A circuit breaker's trip must be testable from the front. This part carries a push from the front face down to the trip bar. Heights are from the top of the bar's arm at rest; x is from the push axis toward the load end.

- The arm is 2.7 mm wide and lies 9.7 mm from the bar's axis. It moves down 2.2 mm, resists with about 3 N and returns by its own spring.
- The cover guides the part in a hole 2.9 mm square at its lower end, at height 17, and about 7 mm long. On the side toward the breaker's centre line, the lower 6 mm or so of the hole are open.
- The front face is at height 33.3, in a hinged lid with an opening of 3.2 x 3.95 mm. With the lid open, the part must not fall out.
- A fixed steel pin, 2.5 mm in diameter, crosses beside it at x 2.3, height 13.5.
- The bar's surroundings are live.
- Quantity: 200,000 a year.

One rigid piece reaches from the front face to the trip bar, 33.3 mm long, so it ends flush and is not pressed by accident. A fingertip cannot follow it 2.2 mm down into the lid's opening, so it is pressed with a small screwdriver or a rod up to 2.5 mm thick. It must insulate hand and tool from the live mechanism, hence flame-retardant polycarbonate, injection moulded on its side.

The upper shaft is 2.7 mm square. That leaves about 0.1 mm on each of the three closed sides at the narrow end of the guide. On the open side only the closed top of the guide and the lid's opening hold the upper shaft. With the lid shut, they let the foot lean about 1.1 mm that way, and it stays on the arm. With the lid open only the closed top holds the shaft, about 1.4 mm thick and with 0.35 mm of play. Alone, that would let the part tilt by almost 12°, and the foot, 23 mm lower, would lean almost 5 mm, past the arm's 2.7 mm, and slip off. A wider arm could catch the foot, but the top would still lean out about 2 mm. The lid's opening has only 0.25 mm to spare on each side, so the lid would not close over it.

The foot is therefore held by a cheek on the arm, on the side toward the centre line. This is asked of the trip bar's designer: 1 mm thick, 3 mm long, centred on the push axis, 4 mm high above the arm and 0.3 mm from the stem, with its top bevelled toward the stem. It makes the arm 2.7 + 0.3 + 1 = 4 mm wide there. The foot can then lean only 0.3 mm, plus the bar's end play. When the bar trips by itself, the arm can drop 2.2 + 0.4 = 2.6 mm away from the foot, which still stands behind the cheek. While the cover goes on, the button is held upright by its top, so that the foot lands beside the cheek. The button must not go into production without the cheek.

Below the guide the stem steps out by 1.25 mm on the side away from the steel pin. This shoulder sits 0.4 mm under the cover, so the button goes in from below and stays in when the lid is opened.

On the other side the stem is cut back to 0.5 mm from the axis. At the full 1.35 mm it would run into the steel pin, whose near edge lies 2.3 - 1.25 = 1.05 mm from the axis. A slope leads back to full width above the pin and still clears it when pressed. The foot is 1 mm wide.

CAD program (FreeCAD, mm):

```python
"""Trip button. x runs from the push axis toward the load end. z runs up from the back of the case: the top of the bar's arm, height 0 in the brief, is at z 35.5."""

import FreeCAD as App
import Part
from FreeCAD import Vector

BUTTON = 2.7
BUTTON_TOP = 68.8
BUTTON_STOP = 52.5
BUTTON_SLACK = 0.4
TRIP_BAR_AT = Vector(32, 34.5, 0)


def pair(value):
    return (-value, value)


foot, lug = TRIP_BAR_AT.y + 1, BUTTON_STOP - BUTTON_SLACK
left, right = pair(BUTTON / 2)

# it stands on the trip bar, beside a cheek on the bar's arm; the shoulder keeps it under the cover
corners = [(-0.5, foot), (0.5, foot), (0.5, lug - 1), (right, lug + 0.5), (right, BUTTON_TOP), (left, BUTTON_TOP),
           (left, lug), (-2.6, lug), (-2.6, foot + 5)]
points = [Vector(x, BUTTON / 2, z) for x, z in corners]
profile = Part.Face(Part.makePolygon(points + points[:1]))
button = profile.extrude(Vector(0, -BUTTON, 0))

# round all the corners of the outline
button = button.makeFillet(0.2, [e for e in button.Edges if e.BoundBox.YLength > BUTTON / 2])

result = button
Part.show(result)
```
